Four upright legs carry a robot arm's pedestal; we need 1,600 a year. Take the pedestal's centre at floor level as datum. Each leg's centre is 135 mm out in both directions. It stands on a 120 mm square foot plate whose top is at 20 mm, and carries the top plate, 350 mm square, whose underside is at 826 mm. The leg mustn't pass that plate's edge. Horizontal rails, 80 mm high and up to 80 wide, join two neighbouring faces of the leg at its very bottom and top. The bottom rails are hollow, with open ends and screw holes to the outside air. A floor anchor stands 60 mm outside the leg's centre both ways and needs a spanner. When the arm hits its end stop, the leg's head takes about 4.6 kN sideways, square to the pedestal's diagonal. Indoor use.

The sideways blow governs. The rails hold both ends, so the free length is 806 - 160 = 646 mm and the bending moment 4,600 × 323 = 1.49 kN m. I take 80 × 80 × 4 square tube in S235. Bent across its corners it sees about 71 MPa, far below yield. Its flat sides suit the butting rails, and with its centre at 135 mm its outer faces come flush with the top plate.

The leg is sawn square to 806 mm, the distance between foot and top plate. At its upper end the outer faces, flush with the top plate, leave no ledge for a fillet weld, and the rails cover most of the inner ones. So the leg has a 3 mm bevel at 45° along the two outer edges of that end and round the corner between them, for a groove weld that is ground flush. The inner 1 mm of the wall stays square and meets the plate. It is welded to plates and rails. That closes both ends, and the trapped air would expand and blow through the last of the weld. So one 6 mm hole goes through one wall, 40 mm from the lower end. There it opens into the bottom rail, which breathes through its screw holes, and no opening shows outside.

CAD program (build123d, mm):

```python
"""Pedestal leg, with z up. The origin lies on its axis at mid-length, 423 mm above the floor; the vent's side, +X, is turned to a bottom rail, and -X and -Y face outward."""

from build123d import *

UP = (0, 0, 1)
REAR = (1, 0, 0)
FAR = (0, 1, 0)


def at(point, way=UP, x_way=None):
    """A place whose z axis points along way."""
    return Location(Plane(point, x_way or (FAR if abs(way[0]) > 0.99 else REAR), way))


PEDESTAL_H = 850
TOP_PLATE = 25  # faced to TOP_T after welding
TOP_T = TOP_PLATE - 1
TUBE = 80
TUBE_WALL = 4
TUBE_R = 8
SOLE_T = 20
LEG_L = PEDESTAL_H - TOP_T - SOLE_T
WELD_BEVEL = 3  # at 45 degrees, for the groove weld to the top plate


def rod(place, d, z0, z1):
    return Solid.make_cylinder(d / 2, z1 - z0, Plane(place).offset(z0))


def cut(*solids):
    add(list(solids), mode=Mode.SUBTRACT)


def box_tube(length, width=TUBE):
    with BuildPart() as tube:
        with BuildSketch():
            RectangleRounded(TUBE, width, TUBE_R)
            RectangleRounded(TUBE - 2 * TUBE_WALL, width - 2 * TUBE_WALL, TUBE_R - TUBE_WALL, mode=Mode.SUBTRACT)
        extrude(amount=length / 2, both=True)
    return tube.part


def bevelled_room():
    """A block round the leg, bevelled above. It stands 1 mm off the outer sides and far off the others, so that its bevel meets the outer edges only."""
    with BuildPart() as room:
        with BuildSketch():
            with Locations((TUBE / 2 - 1, TUBE / 2 - 1)):
                RectangleRounded(2 * TUBE, 2 * TUBE, TUBE_R + 1)
        extrude(amount=LEG_L / 2, both=True)
        chamfer(room.faces().sort_by(Axis.Z)[-1].edges(), WELD_BEVEL + 1)
    return room.part


LEG_VENT = at((TUBE / 2, 0, (TUBE - LEG_L) / 2), REAR)  # opens into a rail

with BuildPart() as leg:
    add(box_tube(LEG_L))
    cut(rod(LEG_VENT, 6, -6, 1))
    add(bevelled_room(), mode=Mode.INTERSECT)

result = leg.part
```
